This rib runs fore and aft inside a walking robot's foot, holds two decks apart and carries a toe claw. Datum: the floor under the ankle axis; y rearward, z up, in mm.

- Sole: z 0 to 2, front edge at y −17.5; slots for tabs at y −12 to −5 and 14 to 21. Nothing there may touch the floor.
- Upper deck: z 7.5 to 9.5; tab slot at y −7 to −1, and an open slot in its front edge from y −20.5 to −17.5.
- Crossing rib, 2 thick, centred on y 6, of the same height between the decks and notched from above.
- Claw, a 2 mm plate: tip on the floor at y −37, rising rearward at 50°. Its slot takes a 2 mm thick tab from 4.5 to 12 along the slope.

All joints are cemented. In the worst case the whole robot, 4 N, stands on one claw tip. We need 800 a year and have no tooling money.

The slots call for a 2 mm thickness and the shape is flat, so the rib is laser-cut from 2 mm acrylic, which also takes solvent cement. Such sheet can be off by more than the 0.2 mm of play in the slots, so each sheet is gauged before it is cut and must measure 1.95 to 2.05 mm.

Between the decks it is a bar 5.5 mm high. In front of the sole it deepens to about 12.5 mm and passes up through the deck's open slot, so the claw has a long sloping edge to lie on. With 4 N on the tip, 19.5 mm ahead of the sole, the 5.5 mm section at the sole's edge sees 4 × 19.5 / (2 × 5.5² / 6) = 7.7 MPa; behind it the decks share the load. Acrylic bears that easily.

The sole tabs stop 0.2 mm above the floor, so they can't rock the foot. The claw's tab is 2.5 mm high and shows 0.5 mm beyond the claw.

A notch from below, 2.2 mm wide, halves the rib where the cross rib passes. About 2.6 mm remains above it.

The model, in build123d:

```python
"""Toe rib, drawn flat: x is the brief's y, and y is its z less 27, as the origin is at the ankle's height, 27 mm above the floor."""

from math import cos, hypot, radians, sin
from build123d import *

SHEET = 2
PLAY = 0.2  # of a tab in its slot; the laser's kerf offset sets it
LEAD_IN = 0.4  # chamfers at a tab's end
CORNER = 0.6  # outer corners of all plates
ANKLE_H = 27
FOOT_TOP = -17.5
FOOT_UNDER, SOLE_TOP = FOOT_TOP - SHEET, SHEET - ANKLE_H
SPUR_Y = 6
TOE_TOP_TAB = (-7, -1)
TOE_SOLE_TABS = ((-12, -5), (14, 21))
TOE_PRONG_Y = -17.5
TOE_PRONG_Z = -14.5
TOE_END_Y = 24
SOLE_FRONT = -17.5
CLAW_TAB, CLAW_TAB_PROUD, CLAW_SEAT = (4.5, 12), 0.5, (1, 16.5)
TOE_CLAW = ((-37, -ANKLE_H), 50)


def along(point, length, angle):
    return point[0] + length * cos(radians(angle)), point[1] + length * sin(radians(angle))


def contour(points, sharp=(), radius=CORNER):
    """A plate's contour, its outer corners eased."""
    ring = list(zip([points[-1], *points], points, [*points[1:], points[0]]))
    sense = sum(b[0] * c[1] - c[0] * b[1] for _, b, c in ring)
    outer = [b for a, b, c in ring if sense * ((b[0] - a[0]) * (c[1] - b[1]) - (b[1] - a[1]) * (c[0] - b[0])) > 0 and b not in sharp]
    with BuildSketch() as sketch:
        Polygon(*points, align=None)
        fillet([v for v in sketch.vertices() if any(hypot(v.X - x, v.Y - y) < 1e-3 for x, y in outer)], radius)
    return sketch.sketch


def tab(xs, ys, *ends):
    """A tab with a lead-in at each of the named ends: left, right, low or high."""
    (x0, x1), (y0, y1), c = sorted(xs), sorted(ys), LEAD_IN
    corners = [({"left", "low"}, (x0, y0), [(x0, y0 + c), (x0 + c, y0)]), ({"right", "low"}, (x1, y0), [(x1 - c, y0), (x1, y0 + c)]),
               ({"right", "high"}, (x1, y1), [(x1, y1 - c), (x1 - c, y1)]), ({"left", "high"}, (x0, y1), [(x0 + c, y1), (x0, y1 - c)])]
    Polygon(*(point for sides, sharp, eased in corners for point in (eased if sides & set(ends) else [sharp])), align=None)


def slot(xs, ys):
    """The opening for a tab of these sizes."""
    with Locations((sum(xs) / 2, sum(ys) / 2)):
        Rectangle(abs(xs[1] - xs[0]) + PLAY, abs(ys[1] - ys[0]) + PLAY, mode=Mode.SUBTRACT)


def layer(start):
    """The span that a plate's thickness takes."""
    return start, start + SHEET


def claw_seat(claw):
    """The edge of a rib that a claw lies on, from its lower end up, with the tab."""
    tip, slope = claw
    outward = slope + (90 if slope < 90 else -90)
    height = SHEET + CLAW_TAB_PROUD
    steps = [(CLAW_SEAT[0], 0), (CLAW_TAB[0], 0), (CLAW_TAB[0], height), (CLAW_TAB[1], height), (CLAW_TAB[1], 0), (CLAW_SEAT[1], 0)]
    return [along(along(tip, up, slope), out, outward) for up, out in steps]


seat = claw_seat(TOE_CLAW)
back = [(TOE_PRONG_Y, TOE_PRONG_Z), (TOE_PRONG_Y, FOOT_UNDER), (TOE_END_Y, FOOT_UNDER), (TOE_END_Y, SOLE_TOP),
        (SOLE_FRONT - PLAY, SOLE_TOP), (SOLE_FRONT - 1.5, -ANKLE_H), (seat[0][0] + 2, -ANKLE_H)]
with BuildPart() as rib:
    with BuildSketch():
        add(contour(seat + back, sharp=seat[:1]))
        tab(TOE_TOP_TAB, layer(FOOT_UNDER), "high")
        for span in TOE_SOLE_TABS:
            tab(span, (PLAY - ANKLE_H, SOLE_TOP), "low")
        slot(layer(SPUR_Y - SHEET / 2), (SOLE_TOP, (SOLE_TOP + FOOT_UNDER) / 2))  # half lap with the spur rib
    extrude(amount=SHEET)

result = rib.part
```
